Between an air motor's mounting plate and a pump's plate we need a rigid housing, 127 mm long from face to face, made up of two of these parts. Datum: the common shaft axis. A guard tube of 140 mm outside diameter already surrounds the coupling and must fit inside. The pump plate is 204 mm square and gets welded all round. On the motor plate, M12 hexagon heads sit 145 mm from the axis, above, below and at both sides, and a spanner must get onto them. The housing carries a pump of about 5 kg and 75 N m of torque. It stands open on the deck, in wet mine air. 80 parts a year.

Two identical angles close to a square box, so there is one part to cut and fold. The box is 184 mm outside. Inside that leaves 172 mm for the 140 mm guard, and outside a 10 mm ledge on the pump plate for the weld. The bolt centres stand 53 mm clear of its walls, enough for a spanner.

One leg of the angle is 184 mm over all and the other 178, so each long leg covers the edge of its partner's short one. The two seams come out as simple corner welds.

S235 sheet of 6 mm is far stronger than the pump asks; it is there for stiffness and easy welding. It is laser cut and folded once, to an inside radius of 8 mm. The upright wall has a 90 mm round window at mid-length, cut in the flat.

The windows' lower edges stand 41 mm above the inside of the bottom wall, which is welded all round, so without a drain water would stand that deep in the housing. A half-round notch, 20 mm wide, is therefore cut in the middle of the short leg's free edge, in the flat like the window. On the upper half it lies at the foot of the wall, level with the inside of the bottom, and lets the water out; on the lower half it lies just under the roof. On a slope some water stays until the machine stands level again. A hole through the long leg would drain the bottom too, but as the halves are identical, it would also let water in through the roof, onto the guard. The corner welds stop at the notches, which leaves 107 of each seam's 127 mm, still far more than the pump asks.

CAD program (build123d, mm):

```python
"""Bell half."""

from math import acos, atan2, cos, degrees, dist, radians, sin
from build123d import *

BELL = 184
BELL_T = 6
BELL_LENGTH = 127
BELL_WINDOW = 90
BELL_DRAIN = 20


def polar(r, angle, centre=(0, 0)):
    return (centre[0] + r * cos(radians(angle)), centre[1] + r * sin(radians(angle)))


UP = (Align.CENTER, Align.CENTER, Align.MIN)


def outlined(*corners):
    """A face whose outline runs anticlockwise through corners (x, y) and round circles (x, y, r); a negative r is hollow."""
    circles = [(*c, 0)[:3] for c in corners]
    normals = [degrees(atan2(b[1] - a[1], b[0] - a[0]) - acos((a[2] - b[2]) / dist(a[:2], b[:2]))) for a,
               b in zip(circles, circles[1:] + circles[:1])]
    edges = []
    for k, (x, y, r) in enumerate(circles):
        come, go, after = normals[k - 1], normals[k], circles[(k + 1) % len(circles)]
        if r:
            sweep_angle = (go - come) % 360 if r > 0 else -((come - go) % 360)
            edges.append(Edge.make_three_point_arc(*(polar(r, come + sweep_angle * f, (x, y)) for f in (0, 0.5, 1))))
        edges.append(Edge.make_line(polar(r, go, (x, y)), polar(after[2], go, after[:2])))
    return Face(Wire(edges))


def folded(line, t, r):
    """The section of a sheet, t thick, along a middle line, with bends of inside radius r."""
    ways = [degrees(atan2(b[1] - a[1], b[0] - a[0])) for a, b in zip(line, line[1:])]
    right, left = [polar(t / 2, ways[0] - 90, line[0])], [polar(t / 2, ways[0] + 90, line[0])]
    for corner, come, go in zip(line[1:], ways, ways[1:]):
        turn = (go - come + 180) % 360 - 180
        centre = polar((r + t / 2) / cos(radians(turn / 2)), come + turn / 2 + (90 if turn > 0 else -90), corner)
        right.append((*centre, r + t if turn > 0 else -r))
        left.append((*centre, -r if turn > 0 else r + t))
    return outlined(*right, polar(t / 2, ways[-1] - 90, line[-1]), polar(t / 2, ways[-1] + 90, line[-1]), *left[::-1])


def round_bar(d, start, end, plane=Plane.XY, mode=Mode.ADD):
    """A round feature along the plane's normal."""
    with Locations(plane.offset(min(start, end))):
        Cylinder(d / 2, abs(end - start), align=UP, mode=mode)


def along_x(y=0, z=0):
    return Plane((0, y, z), x_dir=(0, 1, 0), z_dir=(1, 0, 0))


BELL_LINE = [(BELL / 2, BELL / 2 - BELL_T / 2), (BELL_T / 2 - BELL / 2, BELL / 2 - BELL_T / 2), (BELL_T / 2 - BELL / 2, BELL_T - BELL / 2)]
BELL_BEND = 8

with BuildPart() as half:
    extrude(folded(BELL_LINE, BELL_T, BELL_BEND), BELL_LENGTH, dir=(0, 0, 1))
    round_bar(BELL_WINDOW, -BELL, 0, along_x(0, BELL_LENGTH / 2), Mode.SUBTRACT)
    round_bar(BELL_DRAIN, -BELL, 0, along_x(BELL_T - BELL / 2, BELL_LENGTH / 2), Mode.SUBTRACT)  # a notch in the edge: the upper half's is the drain

result = half.part
```
